Top half of a toy quadcopter's body, carrying drives and electronics; 200,000 a year. Datum: craft centre, z up from the floor, tail at +x, arms on the diagonals, r along an arm (mm).

- Seam z 25.5; half width 14.1 at r 14.1, 4.7 at r 50, 8.2 at r 66; tip r 76.6.
- 1.4 mm tapping screws from below: r 29.8, meeting z 24.5; r 73.8, meeting z 23.9.
- Locating hole 3.2, r 48.6, from z 22.9 down to 21.8.
- Motor: 7 mm can, r 59.65, top z 27.7; 4.1 mm pinion above.
- Two bushes, r 67: shank 2 x 1.6, flanges against z 28.8 and 18.4; 12 mm gear above. Lower shell's hole there: 4.2.
- Circuit board: top z 28, screws at (-0.6, ±10.9).
- Switch knob 2 x 2, tail, z 30.2, travel 2 along y.
- Two 0.5 mm wires per arm.
- Lift 0.2 N per rotor; warm air must escape.

Gear centres matter most here, so motor socket and bearing tube belong in one piece. I injection mould it in ABS, which is stiff and holds tapping screws.

The skin is 0.9 mm along the arms and about 1 mm in the dome. A single gate in the crown feeds arms 77 mm long, so a 14 mm land under it is thicker, and a low rib leads the melt toward each arm.

Six crush ribs, 0.09 mm tight across, grip the motor can without needing an exact bore. The bearing tube is 3.8 mm across at its lower end, which passes the 4.2 mm hole, and has a 1.97 mm seat at each end for the bushes. A shallow well takes the gear.

Vents near the body and the knob's slot are formed where the mould halves meet, so no slides are needed. Bosses are cored deep to limit sink marks. A small nib on each side of the locating peg wedges the wires against it.

The model, in FreeCAD:

```python
"""Upper shell."""

import math
import FreeCAD as App
import Part
from FreeCAD import Vector

ARMS = (45, 135, 225, 315)
ROTOR = 67                            # station of the rotor's axis
MODULE, GEAR_TEETH, PINION_TEETH = 0.35, 33, 9
MOTOR = ROTOR - MODULE * (GEAR_TEETH + PINION_TEETH) / 2
SEAM = 25.5                           # height of the joint between the shells
WALL, RIB, FLAT, FLOOR, STOUT = 0.9, 0.9, 1, 1.1, 1.25               # skins; ribs; flat walls; floors; where gates and knocks come
DRAFT, RIB_DRAFT, SHUT_OFF = 1, 0.6, 3                               # degrees: walls; ribs and bosses; where steel meets steel
SKY = 45                              # above every moulding
PILOT_D = 1.1
BOSS_D = 3
RIM = [(14.1, 14.1, 0, 5.2), (17.5, 11.6, 2.5, 4.6), (22, 9.8, 10, 3.6), (30, 7.8, 23, 2.7), (40, 5.8, 37, 2.5), (50, 4.7, 49, 2.6),
       (56, 5.7, 56.5, 3.2), (61, 7.4, 62, 4.8), (66, 8.2, 65.4, 6), (71, 7.2, 67, 6), (75, 4.1, 67.7, 5.5), (76.6, 0, 68, 5.5)]
CROWN = [(-12, 36.8), (0, 37.3), (12, 36.8), (25, 35.3), (40, 33.2), (54, 31.4), (67, 30.6), (78, 30.2)]
DOME_WALL, DOME_R = 1.1, (17, 25)     # the dome's wall as a share of the arms', and where it runs out into theirs
SKIN_LEAN = 0.05                      # draft at the seam, mm a mm
DECK = 28.8                           # floor of the gear well
WELL_R, WELL_TAIL_R, WELL_DRAFT, PINION_HOLE_D = 6.4, 3.5, 20, 5.6
VENTS = [(26.6, 31), (28.6, 30.8), (30.6, 30.6), (32.6, 30.4)]       # station, height of the roof
VENT_W, VENT_IN, VENT_SILL = 1, 1.8, 27.6
SLOT_X, SLOT_W, SLOT_SILL, SLOT_ROOF = 17.6, 5.2, 28.85, 31.55       # for the switch's knob
SOCKET_Z, TUBE_D, TUBE_Z = 24.8, 3.8, 18.4                           # motor socket and bearing tube
ROOT, ROOT_Z = 29.8, 24.5             # shell screw: station; end of its boss
PEG, PEG_Z = 48.6, 22.2               # locating peg: station; its end
NOSE, NOSE_Z, NOSE_TOP = 73.8, 23.9, 28                              # guard screw: station; ends of its pilot
CRUSH_RIBS, CRUSH_R, CRUSH, SEAT_PLAY = 6, 0.5, 0.09, 0.1            # ribs that grip the motor's can
TAB_W, TAB_DROP = 1.4, 1              # locating tabs at the nose and at both sides
CLIP_Y = 2.75
CLIP_Z = 27.3
GATE_LAND_D, LEADER_L = 14, 20        # a flat under the crown spreads the melt, and a low rib leads it toward each arm
LOW_RIB = 0.3
MOTOR_D = 7
MOTOR_Z = DECK - FLOOR
BUSH_PRESS = 0.03
BUSH_D = 2
BUSH_L = 1.6
BUSH_SEAT_D, BUSH_SEAT_L, TUBE_BORE = BUSH_D - BUSH_PRESS, BUSH_L + 0.2, 1.7
BOARD_TOP = 28
BOARD_SCREWS = [(-0.6, 10.9), (-0.6, -10.9)]


def tan(degrees):
    return math.tan(math.radians(degrees))


def polar(radius, degrees):
    return radius * math.cos(math.radians(degrees)), radius * math.sin(math.radians(degrees))


def eased(table, x):
    """The values at x on a smooth curve through a table's rows; the first column is x."""
    k = min(max(sum(row[0] <= x for row in table) - 1, 0), len(table) - 2)
    before, a, b, after = (table[min(max(k + i, 0), len(table) - 1)] for i in (-1, 0, 1, 2))
    step = b[0] - a[0]
    t = (x - a[0]) / step
    slopes = [((b[i] - before[i]) / (b[0] - before[0]), (after[i] - a[i]) / (after[0] - a[0])) for i in range(1, len(a))]
    return [p + (q - p) * t * t * (3 - 2 * t) + step * t * (1 - t) * ((1 - t) * m - t * n) for p, q, (m, n) in zip(a[1:], b[1:], slopes)]


def spun(shape, degrees):
    """A copy turned about z."""
    return shape.rotated(Vector(0, 0, 0), Vector(0, 0, 1), degrees)


def turned(*profile):
    """A solid of revolution about z from its corners (radius, height)."""
    corners = [Vector(r, 0, z) for r, z in profile]
    face = Part.Face(Part.makePolygon(corners + corners[:1]))
    return face.revolve(Vector(0, 0, 0), Vector(0, 0, 1), 360)


def post(d, z0, z1, draft=DRAFT):
    """A round post or core pin, d across at z0, that widens toward z1."""
    return turned((0, z0), (d / 2, z0), (d / 2 + abs(z1 - z0) * tan(draft), z1), (0, z1))


def pad(length, width, z0, z1, draft=DRAFT, corner=0.0, x=0.0, y=0.0):
    """A block, length by width at z0, that widens toward z1."""
    sections = []
    for z, grow in ((z0, 0), (z1, abs(z1 - z0) * tan(draft))):
        r = corner + grow if corner else 0
        a, b = length / 2 + grow - r, width / 2 + grow - r
        centres = [Vector(x + a, y + b, z), Vector(x - a, y + b, z), Vector(x - a, y - b, z), Vector(x + a, y - b, z)]
        if corner:
            arcs = [Part.makeCircle(r, c, Vector(0, 0, 1), 90 * k, 90 * k + 90) for k, c in enumerate(centres)]
            edges = []
            for arc, following in zip(arcs, arcs[1:] + arcs[:1]):
                edges += [arc, Part.makeLine(arc.Vertexes[-1].Point, following.Vertexes[0].Point)]
            sections.append(Part.Wire(edges))
        else:
            sections.append(Part.makePolygon(centres + centres[:1]))
    return Part.makeLoft(sections, True, True)


def pilot(z0, z1):
    """A pilot hole for a tapping screw, with a lead-in at its mouth z0."""
    mouth = PILOT_D / 2 + 0.05
    return turned((0, z0), (mouth + 0.15, z0), (mouth, z0 + 0.3), (mouth - (z1 - z0) * tan(0.8), z1), (0, z1))


def pear_wire(x0, r0, x1, r1, z):
    """Two circles on the x axis, joined by their tangents."""
    angle = math.degrees(math.acos((r0 - r1) / (x1 - x0)))
    (ax, ay), (bx, by) = polar(r0, angle), polar(r1, angle)
    a, b = Vector(x0 + ax, ay, z), Vector(x0 + ax, -ay, z)
    c, d = Vector(x1 + bx, -by, z), Vector(x1 + bx, by, z)
    return Part.Wire([
        Part.Arc(a, Vector(x0 - r0, 0, z), b).toShape(),
        Part.makeLine(b, c),
        Part.Arc(c, Vector(x1 + r1, 0, z), d).toShape(),
        Part.makeLine(d, a),
    ])


def pear(tail_r, head_r, z0, z1, draft):
    """A pear-shaped block round the motor and the rotor of an arm that lies along x; it widens toward z1."""
    grow = (z1 - z0) * tan(draft)
    return Part.makeLoft([pear_wire(MOTOR, tail_r, ROTOR, head_r, z0),
                          pear_wire(MOTOR, tail_r + grow, ROTOR, head_r + grow, z1)], True, True)


def on_arms(shape, station=0):
    """Copies at the four places at one station, each with its x outboard."""
    return [spun(shape.translated(Vector(station, 0, 0)), arm) for arm in ARMS]


def rim_line():
    """The outline at the seam, from the waist to the tip of an arm that lies along x."""
    points = [Vector(s, w, 0) for s, w, *_ in RIM]
    spans = [(b - a).Length for a, b in zip(points, points[1:])]
    knots = [sum(spans[:k]) for k in range(len(points))]
    # Slopes at the points that keep the curvature continuous, between unit slopes at the ends
    slopes = [Vector(1, -1, 0).normalize()] + [Vector(0, 0, 0)] * (len(points) - 2) + [Vector(0, -1, 0)]
    for _ in range(60):
        for k in range(1, len(points) - 1):
            g, h = spans[k - 1], spans[k]
            chords = (points[k] - points[k - 1]) * (3 * h / g) + (points[k + 1] - points[k]) * (3 * g / h)
            slopes[k] = (chords - slopes[k - 1] * h - slopes[k + 1] * g) * (0.5 / (g + h))
    poles = [points[0]]
    for k, span in enumerate(spans):
        poles += [points[k] + slopes[k] * (span / 3), points[k + 1] - slopes[k + 1] * (span / 3)]
    poles.append(points[-1])
    curve = Part.BSplineCurve()
    curve.buildFromPolesMultsKnots(poles, [4] + [2] * (len(points) - 2) + [4], knots, False, 3)
    return curve.toShape()


def on_rim(shape, station):
    """Copies at the eight places on the rim at one station, each with its x pointing inward."""
    rim = rim_line()
    across = Part.makeLine(Vector(station, 0, 0), Vector(station, 20, 0))
    point = rim.distToShape(across)[1][0][0]
    tangent = rim.tangentAt(rim.Curve.parameter(point))
    lean = math.degrees(math.atan2(tangent.y, tangent.x))
    return [spun(spun(shape, side * (lean - 90)).translated(Vector(station, side * point.y, 0)), arm) for arm in ARMS for side in (1, -1)]


def skin(inset=0.0):
    """The solid body above the seam, less inset all round: eight like patches, each half an arm."""
    rim = rim_line()
    curve = rim.Curve
    knots = curve.getKnots()
    reach = [0.0]
    for a, b in zip(knots, knots[1:]):
        reach.append(reach[-1] + curve.length(a, b))
    rows = [(along / reach[-1], spine, fullness) for along, (_, _, spine, fullness) in zip(reach, RIM)]
    net = []
    for u in (k / 60 for k in range(61)):
        spine, fullness = eased(rows, u)
        parameter = knots[-1] if u == 1 else curve.parameterAtDistance(u * reach[-1], knots[0])
        start = Vector(spine, 0, 0)
        end = rim.valueAt(parameter) + rim.tangentAt(parameter).cross(Vector(0, 0, inset))
        outward = (end - start).normalize()
        net.append([])
        for out in (math.sin(k * math.pi / 60) for k in range(31)):
            flat = start + (end - start) * out
            dome = min(max((DOME_R[1] - flat.Length) / (DOME_R[1] - DOME_R[0]), 0), 1)
            rise = (abs(eased(CROWN, flat.Length)[0] - SEAM) - inset * (1 + dome * (DOME_WALL - 1))) * math.sqrt(max(1 - out ** fullness, 0))
            net[-1].append(flat - outward * (SKIN_LEAN * rise * out) + Vector(0, 0, SEAM + rise))
    surface = Part.BSplineSurface()
    surface.approximate(Points=net, DegMin=3, DegMax=3, Continuity=2, Tolerance=0.02, ParamType="ChordLength")
    patch = surface.toShape()
    # In order round z, so that the seam's edges follow one another
    patches = [spun(half, arm) for arm in ARMS for half in (patch.mirror(Vector(0, 0, 0), Vector(0, 1, 0)), patch)]
    seam = [edge for face in patches for edge in face.Edges if all(abs(v.Z - SEAM) < 0.01 for v in edge.Vertexes)]
    faces = Part.makeCompound(patches + [Part.Face(Part.Wire(seam))])
    faces.sewShape()
    solid = Part.Solid(faces.Shells[0])
    if not solid.isValid():
        solid.fix(1e-6, 1e-6, 1e-3)
    if solid.Volume < 0:
        solid.reverse()
    return solid


def upper_openings():
    """What is sunk into the upper shell from above: gear wells, upper bush seats, vents and the switch's slot."""
    parts = on_arms(pear(WELL_TAIL_R, WELL_R, DECK, DECK + 4, WELL_DRAFT))
    parts += on_arms(post(PINION_HOLE_D, MOTOR_Z, DECK + 0.5), MOTOR)
    parts += on_arms(post(BUSH_SEAT_D, DECK - BUSH_SEAT_L, DECK, 0), ROTOR)
    for station, roof in VENTS:
        parts += on_rim(pad(2 * VENT_IN, VENT_W, VENT_SILL, roof + 3, 1.5, corner=0.4), station)
    parts.append(pad(4, SLOT_W, SLOT_SILL, SLOT_ROOF + 4, SHUT_OFF, corner=0.4, x=SLOT_X + 2.15))
    return parts


def upper_reliefs():
    """What opens the vents and the switch's slot from inside, and leaves each a flat roof."""
    parts = []
    for station, roof in VENTS:
        parts += on_rim(pad(2, VENT_W - 0.1, roof, VENT_SILL + 0.5, 1.5, x=VENT_IN + 0.6), station)
    parts.append(pad(2.4, SLOT_W - 0.4, SLOT_ROOF, SLOT_SILL + 0.1, x=SLOT_X - 0.9))
    return parts


def upper_limit():
    """All that lies under the middle of the upper shell's wall."""
    return skin(WALL / 2).fuse(Part.makeBox(150, 150, SEAM, Vector(-75, -75, 0)))


def flow_leader():
    """A low rib under the crown, along x."""
    under = [Vector(r, -RIB / 2, eased(CROWN, r)[0] - WALL * DOME_WALL - LOW_RIB - 0.05)
             for r in (GATE_LAND_D / 2 - 1, (GATE_LAND_D / 2 + LEADER_L) / 2, LEADER_L)]
    over = Part.makePolygon([under[-1], Vector(LEADER_L + 1, -RIB / 2, SKY), Vector(under[0].x - 1, -RIB / 2, SKY), under[0]])
    return Part.Face(Part.Wire([Part.Arc(*under).toShape()] + over.Edges)).extrude(Vector(0, RIB, 0))


def upper_fittings():
    """Inside the upper shell: decks on their ribs, motor sockets, bearing tubes, bosses, wire clips, tabs, a rib under the switch's slot, and the gate's land."""
    waist = math.hypot(*RIM[0][:2])
    parts = on_arms(pear(WELL_TAIL_R + FLAT + 0.3, WELL_R + 3, MOTOR_Z, SKY, DRAFT))
    parts += on_arms(pad(NOSE - MOTOR, RIB, SEAM + 0.5, DECK, x=(NOSE + MOTOR) / 2))
    for station, d, z in ((MOTOR, MOTOR_D + SEAT_PLAY + 2 * WALL, SOCKET_Z), (ROTOR, TUBE_D, TUBE_Z), (NOSE, BOSS_D - 0.1, NOSE_Z)):
        parts += on_arms(post(d, z, DECK), station)
    for station, z in ((ROOT, ROOT_Z), (PEG, PEG_Z)):
        parts += on_arms(post(BOSS_D, z, SKY, RIB_DRAFT), station)
    for side in (1, -1):
        parts += on_arms(pad(RIB, 3, CLIP_Z, CLIP_Z + 4, 5, y=side * (CLIP_Y + 1.5)), PEG)
    for tab in (pad(WALL + RIB + 0.3, TAB_W + 0.2, SEAM, SKY, x=(WALL + RIB + 0.3) / 2),
                pad(RIB - 0.1, TAB_W - 0.1, SEAM - TAB_DROP, SEAM, 5, x=WALL + RIB / 2 + 0.2)):
        parts += [spun(tab.translated(Vector(-waist, 0, 0)), angle) for angle in (-90, 0, 90)]
    for x, y in BOARD_SCREWS:
        parts.append(post(BOSS_D, BOARD_TOP, SKY, RIB_DRAFT).translated(Vector(x, y, 0)))
    parts.append(pad(WALL + LOW_RIB, TAB_W, SEAM, SLOT_SILL, x=waist - (WALL + LOW_RIB) / 2))
    parts.append(post(GATE_LAND_D, CROWN[1][1] - STOUT - 0.1, SKY))
    parts += on_arms(flow_leader())
    return parts[0].multiFuse(parts[1:]).common(upper_limit())


def motor_seat():
    """The room for a 7 mm motor can, less the crush ribs that grip it, with a lead-in."""
    bore = (MOTOR_D + SEAT_PLAY) / 2
    ribs = []
    for k in range(CRUSH_RIBS):
        x, y = polar((MOTOR_D - CRUSH) / 2 + CRUSH_R, k * 360 / CRUSH_RIBS)
        ribs.append(Part.makeCylinder(CRUSH_R, MOTOR_Z - SOCKET_Z + 2, Vector(x, y, SOCKET_Z - 1)))
    room = Part.makeCylinder(bore, MOTOR_Z - SOCKET_Z, Vector(0, 0, SOCKET_Z)).cut(ribs)
    return room.fuse(Part.makeCone(bore + 0.1, bore - 0.2, 0.7, Vector(0, 0, SOCKET_Z)))


def ceiling(station):
    return eased(CROWN, station)[0] - STOUT


part = skin().cut(skin(WALL))
part = part.fuse(upper_fittings())
part = part.cut(upper_openings())
part = part.cut(upper_reliefs())
part = part.cut(on_arms(motor_seat(), MOTOR))
part = part.cut(on_arms(post(BUSH_SEAT_D, TUBE_Z, TUBE_Z + BUSH_SEAT_L, 0), ROTOR))
part = part.cut(on_arms(post(TUBE_BORE, DECK - BUSH_L, TUBE_Z + BUSH_L, 0.6), ROTOR))
# Each boss is cored up to the wall
for station, z0, z1 in ((ROOT, ROOT_Z, ceiling(ROOT)), (PEG, PEG_Z, ceiling(PEG)), (NOSE, NOSE_Z, NOSE_TOP)):
    part = part.cut(on_arms(pilot(z0, z1), station))
board_pilot = pilot(BOARD_TOP, ceiling(math.hypot(*BOARD_SCREWS[0])) - 0.3)
part = part.cut([board_pilot.translated(Vector(x, y, 0)) for x, y in BOARD_SCREWS])

result = part.removeSplitter()
Part.show(result)
```
